Water has to carry off the heat of a vacuum pump's motor. Its way lies inside the wall of the motor frame, which is aluminium cast round it at about 700 °C.

- Datum: motor axis and the frame's mounting face; x to the right, y up, z away from the face, toward the viewer.
- The frame's wall lies between 130 and 172 mm diameter. The stator in it spans z = 36 to 136 mm. Stay below z = 151 mm; screw holes lie beyond.
- Two compression unions for 8 mm tube take the ends, which point down. Feed: x 75, y -105, z 133. Return: x -75, y -105, z 42.
- Water at up to 4 bar and 4 L/min, planned at 3.5 L/min; passage at least 5 mm across.
- No joint inside the casting.
- 1,500 a year.

One length of 8 x 1 mm tube runs from union to union, so nothing inside the casting can leak at a joint. Type 304 stainless stays solid in aluminium at 700 °C and resists the water.

The tube is wound at 75 mm radius. That leaves 6 mm of aluminium toward the stator and 7 mm outside. Three and a half turns at 26 mm pitch span 91 mm, which covers nearly the whole stator. The half turn brings the ends out on opposite sides, both running straight down for 105 mm. With the return on the left and nearer the face, only a left-hand coil lets both tails leave downward without a sharp reversal.

The 6 mm bore passes 3.5 L/min at 2.1 m/s. Over 1.86 m of tube, with a friction factor of 0.03, that costs about 0.2 bar. Pressure hardly loads the wall: 0.4 MPa x 6 / (2 x 1) = 1.2 MPa.

The model, in build123d:

```python
"""Cooling coil."""

from build123d import *

Y = Vector(0, 1, 0)
ORIGIN = (0, 0, 0)
CUT = Mode.SUBTRACT
ELBOW_SEAT = 13
PUMP_Z = 240
COIL_R, COIL_AT, COIL_PITCH, COIL_TURNS = 75, 42, 26, 3.5
WATER_TUBE = (8, 1, 16)
RUN_Z = 122
COIL_TAIL = PUMP_Z - RUN_Z - ELBOW_SEAT
bore = WATER_TUBE[0] - 2 * WATER_TUBE[1]

start = (-COIL_R, 0, COIL_AT)
with BuildPart() as tube:
    with BuildSketch(Plane(origin=start, x_dir=(1, 0, 1), z_dir=Y), mode=Mode.PRIVATE) as section:
        Circle(WATER_TUBE[0] / 2)
        if bore:
            Circle(bore / 2, mode=CUT)
    path = Edge.make_helix(COIL_PITCH, COIL_PITCH / 2, COIL_R, (0, 0, COIL_AT), lefthand=True).rotate(Axis.Z, 180)
    half_turn = sweep(section.sketch, path, is_frenet=True, mode=Mode.PRIVATE)
    with Locations(*[Pos(0, 0, i * COIL_PITCH / 2) * Rot(0, 0, 180 * i) for i in range(round(2 * COIL_TURNS))]):
        add(half_turn)
    tail = extrude(section.sketch, COIL_TAIL, dir=-Y, mode=Mode.PRIVATE)
    with Locations(ORIGIN, (2 * COIL_R, 0, COIL_TURNS * COIL_PITCH)):
        add(tail)

result = tube.part
```
